A hoverbike stands on two round skids of 22 mm aluminium tube, and this strut carries the frame's lower rail above one of them. From the skid's axis it is 299 mm up to the flat underside of the 30 mm wide rail, and at the front struts a foot bar's near face lies 17 mm ahead of the strut's centreline. A level 3 g touchdown puts about 2,090 N straight down each front strut; floors are hard, dry and flat, and eight struts are made a year.

With a brace to take the sideways push at the front, the load is mostly compression, so a light tube will do. Square 20 × 20 × 3 mm tube in 6061-T6 has 204 mm² of metal and sees 10 MPa in a level touchdown. At 20 mm it is a little narrower than the skid, and it stands 7 mm clear of the foot bar.

The top is sawn square for the rail. The foot is coped to an 11 mm radius so that it sits on the skid and the weld has no gap to fill. The cope's tips end 6 mm above the skid's axis, where a full saddle would run out to thin edges. A 3 mm hole through one wall, 30 mm above the skid's axis, vents the tube while both ends are welded shut. By itself the strut would rely on landings without drift. No rider can promise that: a skid that grips a dry floor with a friction of 0.4 pushes a front strut sideways with 836 N, and even if both ends share the bending equally the stress reaches about 133 MPa, where 6061 beside a weld yields near 110 MPa. So a brace for each front strut is asked of the frame's designer: the same tube, about 400 mm long, welded from the skid 30 mm behind the strut's centreline up to the underside of the frame's cross-member 165 mm behind the strut, 235 mm further inboard. It carries the 836 N as about 1,440 N along its length, which is 7 MPa, and pushes the cross-member up or pulls it down with about 1,060 N. Where the brace pulls, the strut's own load grows to 3,150 N, or 15 MPa; even if the give of skid and cross-member left a third of the bending in the strut, it would stay under 60 MPa. The strut keeps its shape, with about 10 mm between the two feet for their welds. The hoverbike carries no one until both braces are on.

The model of the strut, in OpenSCAD; the brace is a piece of its own:

```openscad
// Skid strut. The origin lies on the skid's axis; x points up to the rail, and z to the rear along the skid.

$fn = 96;
eps = 0.01;

TUBE = 30;
TUBE_R = 1;
WALL = 3;
HALF = TUBE / 2;
LOW_Z = 325;
VENT = 3;  // lets the air out of a tube that is welded shut
SKID_D = 22;
SKID_Z = SKID_D / 2;
SKID_H = LOW_Z - HALF - SKID_Z;
LIGHT_TUBE = 20;
COPE_LAND = 6;  // where a strut's cope runs out, above the skid's axis

// Square tube's section.
module tube_section(size) {
    difference() {
        offset(r = TUBE_R) square(size - 2 * TUBE_R, center = true);
        square(size - 2 * WALL, center = true);
    }
}

difference() {
    translate([COPE_LAND, 0, 0])
        rotate([90, 0, 90])
            linear_extrude(SKID_H - COPE_LAND)
                tube_section(LIGHT_TUBE);
    cylinder(d = SKID_D, h = TUBE, center = true);
    translate([TUBE, 0, LIGHT_TUBE / 2 - WALL - eps])
        cylinder(d = VENT, h = WALL + 2 * eps);
}
```
